- Carries an external-rotor motor, so that its wheel runs inside a blower housing, and passes on the motor's heat.
- Datum: outer face of the housing's side plate, on the wheel axis. The plate has a hole of 174 mm and four M5 threads on a 194 mm circle.
- Motor: flange 104 mm across, spigot 70 mm, four M6 threads on 90 mm. A terminal box, 54 mm square with 10 mm corners, stands behind the flange. The rotor is 102 mm across.
- The motor's seat for the wheel lies 78 mm in front of its flange, and must come 8 mm inside the datum.
- Motor and 170 mm wheel are withdrawn together through the plate.
- Load: 5 kg, turning at 2800 rpm. Heat: 750 W input less 520 W at the shaft, 230 W.
- Room: 220 mm diameter, 100 mm outward.
- Moving air, 10 to 35 °C.
- 800 a year.

The wheel's seat is 78 mm ahead of the motor's flange but only 8 mm inside the housing, so the motor has to be held 70 mm outside the side plate. A deep cup does that.

I spin the cup from 2 mm aluminium. It leads heat from the motor's flange into the passing air far better than steel would. The wall widens from 120 to 136 mm, which helps the metal flow and frees the cup from the former.

The floor is flat inside to about 107 mm, so the 104 mm motor flange seats fully. Its hole of 70.3 mm centres the spigot and lets the terminal box through, which measures 68 mm across its corners.

The outer flange of 212 mm covers the plate's 174 mm hole. With four screws out, cup, motor and wheel come away together. The holes are drilled after spinning, in a jig centred on the spigot's hole.

The model, in FreeCAD:

```python
"""Motor cup. Carries the motor's stator, and gives its heat to the return air.

The origin is on the wheel axis at the outer face of the cup's flange, 2 mm outside the datum; z points into the housing.
"""

import FreeCAD as App
import Part
from FreeCAD import Vector
from math import atan2, cos, radians, sin, tan

CLEAR = {3: 3.4, 4: 4.5, 5: 5.5, 6: 6.6, 8: 9}  # ISO 273 clearance holes
MOTOR_PCD = 90
MOTOR_SPIGOT = 70
CUP_T = 2
CUP_DEPTH = 70
CUP_FLOOR_R = 60
CUP_MOUTH_R = 68
CUP_FLANGE = 212
CUP_PCD = 194
CUP_BORE = MOTOR_SPIGOT + 0.3
BEND_R = 2.5 * CUP_T  # inner radius of both bends
Z = Vector(0, 0, 1)


def bolt_circle(diameter, count, z, start=45):
    """Points on a bolt circle at height z."""
    angles = [radians(start + 360 * k / count) for k in range(count)]
    return [Vector(diameter / 2 * cos(a), diameter / 2 * sin(a), z) for a in angles]


def bend(centre, radius, angle):
    """Start, middle and end of a bend's arc, from the level sheet to the wall; a negative radius puts it above centre."""
    return [centre + Vector(sin(a), 0, -cos(a)) * radius for a in (0, angle / 2, angle)]


def folded():
    """The section of the cup's sheet, in the XZ plane."""
    angle = atan2(CUP_DEPTH, CUP_MOUTH_R - CUP_FLOOR_R)
    outer_r = BEND_R + CUP_T
    foot = Vector(CUP_FLOOR_R - outer_r * tan(angle / 2), 0, -CUP_DEPTH + outer_r)
    mouth = Vector(CUP_MOUTH_R + BEND_R * tan(angle / 2), 0, -BEND_R)

    foot_near, foot_far = bend(foot, outer_r, angle), bend(foot, BEND_R, angle)
    mouth_near, mouth_far = bend(mouth, -BEND_R, angle), bend(mouth, -outer_r, angle)
    bore_near = Vector(CUP_BORE / 2, 0, -CUP_DEPTH)
    bore_far = Vector(CUP_BORE / 2, 0, -CUP_DEPTH + CUP_T)
    rim_near = Vector(CUP_FLANGE / 2, 0, 0)
    rim_far = Vector(CUP_FLANGE / 2, 0, CUP_T)

    edges = [
        Part.LineSegment(bore_near, foot_near[0]),
        Part.Arc(*foot_near),
        Part.LineSegment(foot_near[2], mouth_near[2]),
        Part.Arc(*mouth_near[::-1]),
        Part.LineSegment(mouth_near[0], rim_near),
        Part.LineSegment(rim_near, rim_far),
        Part.LineSegment(rim_far, mouth_far[0]),
        Part.Arc(*mouth_far),
        Part.LineSegment(mouth_far[2], foot_far[2]),
        Part.Arc(*foot_far[::-1]),
        Part.LineSegment(foot_far[0], bore_far),
        Part.LineSegment(bore_far, bore_near),
    ]
    return Part.Face(Part.Wire([e.toShape() for e in edges]))


def pierce(shape, d, places, reach=8):
    """Holes along z through places."""
    return shape.cut([Part.makeCylinder(d / 2, 2 * reach, p - Z * reach, Z) for p in places])


cup = folded().revolve(Vector(0, 0, 0), Z, 360)
cup = pierce(cup, CLEAR[6], bolt_circle(MOTOR_PCD, 4, -CUP_DEPTH))
cup = pierce(cup, CLEAR[5], bolt_circle(CUP_PCD, 4, 0))

result = cup
Part.show(result)
```
